- Seals the rear cover of a motor housing against a water jet and coolant mist, at up to about 100 °C.
- Lies between two flat aluminium faces. Metal stops hold these 0.8 mm apart.
- The housing's face is a flat ring from 162 to 171.5 mm diameter, with a 13 mm boss at each screw, cut off inside at 150 mm; the cover is 173 mm across.
- A 149 mm pilot on the cover passes through the middle.
- Eight M4 screws cross the joint on a 158 mm circle, evenly spaced. Water can creep down past their heads.
- The cover comes off for service, and the gasket should stay in one piece.
- Needed: 400 a year.

The gap is fixed at 0.8 mm, so the sheet's thickness sets the squeeze: 1 mm gives 20%. FKM stands both the oil in the coolant and 100 °C.

A ring outside the screws would let in water that creeps past their heads, and inside them there is no face between the bosses. This one runs from 150 to 171 mm and takes the screws through 4.5 mm holes, which also locate it. The land inside the holes is the narrow one, (158 - 4.5 - 150) / 2 = 1.75 mm. It has to stop water that gets past a screw head, so the bore starts right where the bosses' faces do.

The outline is cut from sheet by water jet. At 400 a year that saves a cutting die. It must not be cut by laser: burnt FKM gives off hydrogen fluoride, which is poisonous and corrosive.

CAD program (FreeCAD, mm):

```python
"""Cover gasket."""

import math

import FreeCAD as App
import Part
from FreeCAD import Vector

LEAD = 0.5  # lead-in chamfer
COVER_PCD = 158
COVER_ANGLES = [45 * k for k in range(8)]
COVER_PILOT_D = 149
GASKET_T = 1
COVER_GASKET_D = 171
CLEARANCE = {3: 3.4, 4: 4.5, 5: 5.5, 6: 6.6}


def polar(r, degrees):
    return r * math.cos(math.radians(degrees)), r * math.sin(math.radians(degrees))


def bolt_circle(d, angles, z=0):
    return [Vector(*polar(d / 2, a), z) for a in angles]


gasket = Part.makeCylinder(COVER_GASKET_D / 2, GASKET_T)
bore = Part.makeCylinder(COVER_PILOT_D / 2 + LEAD, GASKET_T)
holes = [
    Part.makeCylinder(CLEARANCE[4] / 2, GASKET_T, p)
    for p in bolt_circle(COVER_PCD, COVER_ANGLES)
]
gasket = gasket.cut([bore] + holes)

result = gasket
Part.show(result)
```
